A 2 mm steel cover, 737 mm wide and 841 mm long, carries up to 4,900 N spread over its top. Its edges are folded down 50 mm with a 3 mm inside radius, and it rests on the frame by the skirts at both sides and one end. Two stiffeners run across underneath, dividing the length into three equal strips. They must stay inside the skirts and above their lower edge. The space below is covered but can be damp. Yearly quantity: 300.

Each stiffener takes a third of the load, 1,633 N, over the cover's width. That makes 1,633 x 727 / 8 = 148,000 N·mm. A 25 x 25 x 2 tube has a section modulus of about 1,190 mm³, so it sees 125 MPa by itself. S235 will do, and the welded sheet above adds stiffness that isn't counted.

At 25 mm deep, the tube uses about half of the room inside the skirts. A flat face against the sheet gives two long edges to weld along.

The length follows from the folds. Sheet and bend radius take 5 mm at each side, so a 727 mm tube ends where the flat begins and doesn't ride up on the curve. It is sawn square, with no holes.

The model, in FreeCAD:

```python
"""Panel rib."""

import math

import FreeCAD as App
import Part
from FreeCAD import Vector

TUBE_WALL = 2
SHEET_T = 2
LID_W = 737
LID_R = 1.5 * SHEET_T  # inside radius of the cover's folds
LID_RIB = 25
LID_RIB_L = LID_W - 2 * (SHEET_T + LID_R)


def rounded_rectangle(w, h, r):
    """Face across X, centred on the origin, with corners of radius r."""
    arcs = []
    for i, (sy, sz) in enumerate([(1, 1), (-1, 1), (-1, -1), (1, -1)]):
        centre = Vector(0, sy * (w / 2 - r), sz * (h / 2 - r))
        angles = [math.radians(90 * i + a) for a in (0, 45, 90)]
        points = [centre + Vector(0, r * math.cos(a), r * math.sin(a)) for a in angles]
        arcs.append(points)

    edges = []
    for i, points in enumerate(arcs):
        edges.append(Part.Arc(*points).toShape())
        edges.append(Part.LineSegment(points[2], arcs[(i + 1) % 4][0]).toShape())
    return Part.Face(Part.Wire(edges))


def tube_section(w, h, wall):
    """Hollow section across X with the corner radii of EN 10219."""
    outer = rounded_rectangle(w, h, 2 * wall)
    inner = rounded_rectangle(w - 2 * wall, h - 2 * wall, wall)
    return outer.cut(inner).Faces[0]


section = tube_section(LID_RIB, LID_RIB, TUBE_WALL)
rib = section.translated(Vector(-LID_RIB_L / 2, 0, 0)).extrude(Vector(LID_RIB_L, 0, 0))

result = rib
Part.show(result)
```
